We need the cross tie near the top of a forklift's outer mast that also anchors the lift chains. Distances run back from the outer rails' rear faces and sideways from the middle.

The rails' outer faces are at ±390 mm, and the tie is welded to them. Lift cylinders of 76 mm stand 75 mm back at ±345 mm. Cross plates of the moving inner mast pass 50 mm back.

Each chain pulls upward with up to 22 kN on an M20 anchor, 95 mm back at ±150 mm. A hose clamp, 196 mm long, bolts against a face 110 mm back with M6 screws at ±40 mm. Two switches stand on top, each with M6 screws 160 mm back, 29 mm either side of its chain. Gusset plates 20 mm thick stand on the tie against the rails' outer faces.

It is painted with the mast. 120 a year.

The chains bend the tie upward between the rails: 22 kN x (390 - 150) mm = 5.3 kN m. Behind the hose clamp the section is 115 mm wide. In 50 mm plate that gives 110 MPa, about a third of what S355 bears. Plate of this thickness is flame-cut, then drilled and tapped in a jig.

The lift cylinders stand where a straight tie would run. So the main bar passes behind them, from 130 to 225 mm back, with 17 mm of air to the barrels. At each end an arm, 50 mm wide and tapering to 25 mm, comes forward along the rail's outer face. It gives a long weld and a footing for the gusset.

Two noses reach forward to the chains and end 61 mm back, 11 mm clear of the moving cross plates. The recess between them is 220 mm wide and seats the hose clamp with 12 mm to spare at each end.

The anchors pass through 22 mm holes. Exposed edges are broken by 0.5 mm.

The part in build123d (millimetres):

```python
"""Anchor tie. x runs forward, y to the left and z up from the underside; the outer rails' rear faces lie at x = 65."""

from math import radians, tan
from build123d import *

SIDES = (-1, 1)  # right, left
CUT = Mode.SUBTRACT
DOWN = (0, 0, -1)
BACK = (-1, 0, 0)
PITCH = {3: 0.5, 4: 0.7, 5: 0.8, 6: 1, 8: 1.25, 10: 1.5, 12: 1.75, 16: 2, 20: 2.5, 24: 3}
CLEAR = {3: 3.4, 4: 4.5, 5: 5.5, 6: 6.6, 8: 9, 10: 11, 12: 13.5, 16: 17.5, 20: 22, 24: 26}
TAP_DRILL = {3: 2.5, 4: 3.3, 5: 4.2, 6: 5, 8: 6.8, 10: 8.5, 12: 10.2, 16: 14, 20: 17.5, 24: 21}
EDGE_BREAK = 0.5
RAIL = (200, 70, 20)  # rolled mast channel with one wall thickness
OUTER_X = 165
OUTER_Y = 390
TIE_REAR = -160
TIE_HALF = 440
TIE_FRONT = 170
TIE_GAP_X = -65
ANCHOR_TIE_T = 50
SHEAVE_X = 50
SHEAVE_R = 80
CHAIN_Y = 150
CHAIN_REAR = SHEAVE_X - SHEAVE_R
HOSE_CLAMP = (15, 196, 20)
HOSE_CLAMP_SCREW = 40
SWITCH_X = -95
SWITCH_SCREW = 29


def across(half):
    """An outline from its half, which is mirrored in the second coordinate."""
    return half + [(p[0], -p[1], *p[2:]) for p in half[::-1]]


def outline(points):
    """A sketch through corners (u, v) or (u, v, radius)."""
    if sum(a[0] * b[1] - a[1] * b[0] for a, b in zip(points, points[1:] + points[:1])) < 0:
        points = points[::-1]
    with BuildSketch() as sketch:
        Polygon(*[p[:2] for p in points], align=None)
        for p in points:
            if len(p) > 2:
                fillet(sketch.vertices().sort_by_distance((*p[:2], 0))[0], p[2])
    return sketch.sketch


def slab(shape, w0, w1, mode=Mode.ADD, plane=Plane.XY):
    """Extrudes corners or a sketch from w0 to w1 along the plane's normal."""
    sketch = outline(shape) if isinstance(shape, list) else shape
    extrude(plane.offset(w0) * sketch, w1 - w0, dir=plane.z_dir, mode=mode)


def disc(d, z0, z1, spots=((0, 0),), mode=Mode.ADD):
    with Locations(*[(*p, (z0 + z1) / 2) for p in spots]):
        Cylinder(d / 2, z1 - z0, mode=mode)


def holes(d, z0, z1, spots=((0, 0),)):
    disc(d, z0, z1, spots, CUT)


def spin(profile, mode=Mode.ADD, plane=Plane.XY):
    """Revolves corners (radius, height) about the plane's normal."""
    revolve(plane * (Plane.XZ * outline(profile)), Axis(plane.origin, plane.z_dir), mode=mode)


def tapped(size, at, way, depth):
    """A blind thread, with its tap drill three pitches deeper."""
    core, deep = TAP_DRILL[size] / 2, depth + 3 * PITCH[size]
    spin([(0, -0.5), (size / 2, -0.5), (size / 2, depth), (core, depth), (core, deep), (0, deep + core / tan(radians(59)))], CUT, Plane(at, z_dir=way))


def break_edges(faces, size=EDGE_BREAK, how=chamfer):
    """Chamfers or rounds the rim and the windows of the sides that these faces form."""
    edges = [edge for face in faces for edge in face.edges()]
    how([edge for edge in edges if edges.count(edge) == 1 and not edge.is_closed], size)


TIE_OUTLINE = across([(TIE_REAR, TIE_HALF, 70), (OUTER_X - RAIL[0] / 2, TIE_HALF, 100), (TIE_FRONT, OUTER_Y + 25, 12), (TIE_FRONT, OUTER_Y), (TIE_GAP_X, OUTER_Y, 20)])

seat, half = CHAIN_REAR - HOSE_CLAMP[0], HOSE_CLAMP[1] / 2 + 12
with BuildPart() as part:
    slab(TIE_OUTLINE, 0, ANCHOR_TIE_T)
    slab(across([(TIE_GAP_X - 10, CHAIN_Y + 70), (4, CHAIN_Y + 35, 20), (4, half, 20), (seat, half, 10)]), 0, ANCHOR_TIE_T)
    break_edges(part.faces().filter_by(Plane.XY))
    holes(CLEAR[20], 0, ANCHOR_TIE_T, [(CHAIN_REAR, s * CHAIN_Y) for s in SIDES])
    for s in SIDES:
        tapped(6, (seat, s * HOSE_CLAMP_SCREW, ANCHOR_TIE_T / 2), BACK, 18)
        for k in SIDES:
            tapped(6, (SWITCH_X, s * CHAIN_Y + k * SWITCH_SCREW, ANCHOR_TIE_T), DOWN, 13)

result = part.part
```
